A hair straightener's cord turns endlessly, and its neutral passes through a rotating ring. This contact connects the ring to a fixed circuit board that stands square to the ring's axis. Distances in mm, from the board's face and from the axis.

- Ring: 7.0 diameter, bare from 16.3 to 20.0. A 13 diameter flange follows at 20.1. Ahead of the ring its 6.0 diameter journal reaches to 14.1, tapered to 4.6 over the last 0.7.
- The ring can shift sideways by 0.2, and contact must hold at every angle.
- A bearing wall stands at 14.7 to 16.0. Its slot is 4.2 wide and reaches 5.0 from the axis.
- Board: a 1.3 hole, 3.3 from the axis; its edge is 7 from the axis.
- The live pin, 2.5 diameter, lies on the axis from 8.7 to 14.1. Live copper on the board begins 1.5 beyond the axis. Keep 2.5 from both.
- 1.3 A at 230 V.
- 50,000 a year.

The force should hardly change when the ring shifts, which asks for a long, soft leaf. I stamp it from 0.3 mm phosphor bronze, 3.6 mm wide to pass the 4.2 mm slot. From its root bend to the knee it is 16.2 mm long, so the stiffness of this stretch alone is 3 x 110,000 x 0.0081 / 16.2³ = 0.63 N/mm, which gives 1.59 mm/N. The root bend, 1.8 mm long at a mean lever of 16.9 mm, adds 1.8 x 16.9² / (110,000 x 0.0081) = 0.58 mm/N. Together they give 2.17 mm/N, or 0.46 N/mm. A shift of 0.2 mm changes the force by 0.09 N.

In place, the leaf slopes 9° toward the axis and its knee touches the ring 17.5 mm from the board, in the middle part of the bare length. A leaf made to that shape would only touch the ring and press with 0 N, so the press tool bends it further, and this overbend supplies the force. For 0.5 N the knee stands 0.5 x 2.17 = 1.1 mm nearer the axis when free, so the tool sets the 9° bend to 13.5° (14.1 x sin 4.5° = 1.1 mm). The program draws this free shape. The ring's shift then leaves 0.4 to 0.6 N. Past the knee the free tip flares away by 25°, so that it rides up on the journal's taper and from there on the ring during assembly, and ends short of the flange.

A foot of 4.4 mm lies flat on the board. The rivet hole is 2.6 mm from the leaf's root, so rivet and foot carry the leaf's moment and the solder only conducts.

CAD program (OpenSCAD, mm):

```openscad
/*
Ring contact, in its free shape, with the overbend that presses it on the ring.

x runs from the board's face, z from the leaf's root toward the ring's axis, which lies at z = 5.87.
*/

$fn = 96;

STRIP_T = 0.3;
CONTACT_W = 3.6;
CONTACT_FOOT = 4.4;
CONTACT_ROOT = 2;
CONTACT_TIP = 1.5;
CONTACT_R = 1;
CONTACT_FLARE = 25;
RIVET_HOLE = 1.3;
RIVET_AT = 2.6;
RING_LEAF = [14, 9];  // length, and slope when fitted
RING_OVERBEND = 4.5;  // brings the free knee 1.1 nearer the axis, for 0.5 N

eps = 0.01;

// Stations [x, z, heading] along each bend from the i-th flat on, and at the far end
function stations(start, h, flats, bends, r, i = 0) =
    let (p = start + flats[i] * [cos(h), sin(h)])
    i == len(bends) ? [[p[0], p[1], h]] :
    let (
        turn = bends[i],
        side = sign(turn) * r,
        c = p + side * [-sin(h), cos(h)],
        n = ceil($fn * abs(turn) / 360),
        bend = [
            for (k = [0 : n])
                let (a = h + turn * k / n)
                [c[0] + side * sin(a), c[1] - side * cos(a), a]
        ],
        end = bend[n]
    )
    concat(bend, stations([end[0], end[1]], h + turn, flats, bends, r, i + 1));

// A strip that is bent in the x-z plane, from the straight lengths and the angles between them.
module strip(start, heading, flats, bends, radius, width, thickness = STRIP_T) {
    t = thickness / 2;

    // Centreline: the two ends, and the points of each bend
    centreline = concat(
        [[start[0], start[1], heading]],
        stations(start, heading, flats, bends, radius + t)
    );

    left = [for (s = centreline) [s[0] - t * sin(s[2]), s[1] + t * cos(s[2])]];
    right = [for (s = centreline) [s[0] + t * sin(s[2]), s[1] - t * cos(s[2])]];

    // Out along one face of the strip and back along the other
    outline = concat(left, [for (i = [len(right) - 1 : -1 : 0]) right[i]]);

    rotate([90, 0, 0])
        linear_extrude(height = width, center = true)
            polygon(outline);
}

leaf = [RING_LEAF[0], RING_LEAF[1] + RING_OVERBEND];

flats = [CONTACT_FOOT - CONTACT_R - STRIP_T / 2, CONTACT_ROOT, leaf[0], CONTACT_TIP];

module spring() {
    strip([STRIP_T / 2, CONTACT_FOOT], -90, flats, [90, leaf[1], -leaf[1] - CONTACT_FLARE], CONTACT_R, CONTACT_W);
}

module rivet_hole() {
    translate([-eps, 0, RIVET_AT])
        rotate([0, 90, 0])
            cylinder(d = RIVET_HOLE, h = STRIP_T + 2 * eps);
}

difference() {
    spring();
    rivet_hole();
}
```
